Three motor phases leave a servo motor's winding room through a slot in an aluminium bracket, on a rigid header. Dust from the motor must not follow them to the optical encoder behind, so the gap round the header has to be closed.

From the bracket's rear face, going inward:
- Slot: 3.4 mm wide with round ends, 4 mm between end centres, 3.1 mm deep
- Header: same centres, 2 mm wide, standing up through the slot
- Potted winding: its flat face lies 3.55 mm in
- A plug with the slot's own outline is pushed onto the header afterwards; its end stops level with the rear face

The part is pushed in from the rear after the bracket is fitted. It sees about 81 °C at the bracket, up to 95 °C at the potting, and no pressure. One a motor, 100,000 a year.

Only something soft can fill a slot whose header may stand slightly off centre, so this is a plug of moulded nitrile rubber, which bears about 100 °C.

Outside it is 3.6 mm wide, 0.2 mm more than the slot. That squeezes its two 0.8 mm walls by about an eighth, which holds it in place and presses it onto the header. The inner opening is 2.0 mm wide, the header's own width, so it slides on before the slot grips.

It is 3.0 mm long, though the potting lies 3.55 mm in. Rubber keeps its volume, and the slot squeezes its section from 13.4 to 11.5 mm², so it grows to about 3.4 mm, which fills the slot's 3.1 mm and leaves the rear face flush. A grommet 3.55 mm long would grow to about 4.1 mm and could stand up to 0.5 mm out of the slot, where it would keep the plug from going home. The plug that stops at the rear face keeps it from creeping out. A 0.3 mm chamfer at the inner end starts it into the slot. All walls are straight, since soft rubber strips from the mould without draft.

CAD program (OpenSCAD, mm):

```openscad
// Lead grommet. The origin lies on the motor's shaft axis, level with the bracket's rear face; inward is -z.

$fn = 96;

LEAD_IN = 0.3;
LEAD_R = 13.9;
LEAD_ANGLE = 75;
LEAD_PITCH = 2;
LEAD_SLOT_W = 3.4;
GROMMET_GRIP = 0.2;
GROMMET_L = 3;  // the slot's squeeze lengthens it to 3.4, short of the potting at 3.55
HEADER_W = 2;

eps = 0.01;

function polar(radius, angle) = [radius * cos(angle), radius * sin(angle)];

LEAD_CENTRE = polar(LEAD_R, LEAD_ANGLE);

// The outline round the three phase pins: hulls the children set at the two outer pins.
module lead_slot() {
    translate(LEAD_CENTRE)
        rotate(LEAD_ANGLE + 90)
            hull()
                for (x = [-LEAD_PITCH, LEAD_PITCH])
                    translate([x, 0, 0])
                        children();
}

// Pushed over the phase header once the bracket is on, it keeps dust from the encoder; the plug holds it in
module grommet() {
    r = (LEAD_SLOT_W + GROMMET_GRIP) / 2;

    difference() {
        lead_slot()
            translate([0, 0, -GROMMET_L]) {
                cylinder(h = LEAD_IN, r1 = r - LEAD_IN, r2 = r);
                translate([0, 0, LEAD_IN])
                    cylinder(h = GROMMET_L - LEAD_IN, r = r);
            }
        lead_slot()
            translate([0, 0, -GROMMET_L - eps])
                cylinder(h = GROMMET_L + 2 * eps, d = HEADER_W);
    }
}

grommet();
```
